- Carries one end of a robot's levelling rod beside the link that it belongs to.
- Datum: the link's machined seat, 53 mm across, with four M3 tapped holes on a 43 mm circle and a 20 mm bore through the boss. The boss is 62 mm deep in one link and 50 mm in the other.
- On the far side, the rod end's ball has a 14 mm bore and is 19 mm wide. Its middle must lie 75.5 mm from the datum, and the ball must be clamped fast, because the rod end swivels on it.
- A 24 mm washer with a countersunk M6 screw closes the end.
- Load: up to 6 kN across the pin when the robot stalls against a stop; about 0.3 kN in work.
- Indoors, some oil mist. 600 a year.

The rod hangs beside its link, so this is a cantilever. In the shallower boss the rod's line is 25.5 mm from support: 6 kN × 25.5 mm bends the 20 mm body to 195 MPa. The 14 mm journal sees 6 kN × 9.5 mm, about 210 MPa at its shoulder. Mild steel would be near its yield there; 42CrMo4 has ample margin.

The shoulder stands 66 mm from the seat, which puts the ball's middle at 75.5 mm. The journal is 18.5 mm long, half a millimetre less than the ball, so the washer clamps the ball against the shoulder. An M6 hole in the end takes its screw.

Head and pin are one piece. The head is 53 mm across and 4 mm thick, and its four countersunk M3 screws keep the pin from turning or creeping out. It is turned and drilled soft, hardened on the journal clear of the root, ground on journal and body, and blackened.

The model, in CadQuery:

```python
"""Long pin."""

import math
import cadquery as cq

LEAD = 0.6  # lead-in of bores and spigots
SLIP = 0.04  # half of this comes off the diameters of body and journal
PITCH = {3: 0.5, 4: 0.7, 5: 0.8, 6: 1, 8: 1.25, 10: 1.5, 12: 1.75, 14: 2, 16: 2, 25: 1.5}
CLEAR = {3: 3.4, 4: 4.5, 5: 5.5, 6: 6.6, 8: 9, 10: 11, 12: 13.5, 14: 15.5}
SUNK_HEAD = 2.24  # ISO 10642: head over thread

PIN_BODY, PIN_CAP, PIN_CAP_THICK, PIN_CIRCLE = 20, 53, 4, 43
LONG_PIN = 66
EYE_BORE = 14
EYE_WIDE = 19


def point_of(diameter):
    return diameter / 2 / math.tan(math.radians(70))


def core_drill(thread):
    return round(thread - PITCH[thread] + 0.01, 1)


def tapped(z, thread, deep):
    """A blind tapped hole on the axis, running upward from z."""
    core, floor = core_drill(thread), deep + 2 * PITCH[thread]
    return (
        cq.Workplane("XZ", origin=(0, 0, z))
        .polyline([
            (0, 0),
            (thread / 2, 0),
            (thread / 2, deep),
            (core / 2, deep),
            (core / 2, floor),
            (0, floor + point_of(core)),
        ])
        .close()
        .revolve(360, (0, 0), (0, 1))
    )


def pin_section(long):
    """The half section (radius, height) of the pin."""
    body, journal, end = PIN_BODY / 2 - SLIP / 4, EYE_BORE / 2 - SLIP / 4, long + EYE_WIDE - 0.5
    return [
        (0, -end),
        (journal - LEAD, -end),
        (journal, -end + LEAD),
        (journal, -long),
        (body - LEAD, -long),
        (body, -long + LEAD),
        (body, 0),
        (PIN_CAP / 2 - 0.3, 0),
        (PIN_CAP / 2, 0.3),
        (PIN_CAP / 2, PIN_CAP_THICK - LEAD),
        (PIN_CAP / 2 - LEAD, PIN_CAP_THICK),
        (0, PIN_CAP_THICK),
    ]


long = LONG_PIN

pin = (
    cq.Workplane("XZ")
    .polyline(pin_section(long))
    .close()
    .revolve(360, (0, 0), (0, 1))
    .faces(">Z")
    .workplane(origin=(0, 0, 0))
    .polarArray(PIN_CIRCLE / 2, 0, 360, 4)
    .cskHole(CLEAR[3], SUNK_HEAD * 3, 90)
    .cut(tapped(0.5 - long - EYE_WIDE, 6, 15))
)

result = pin
```
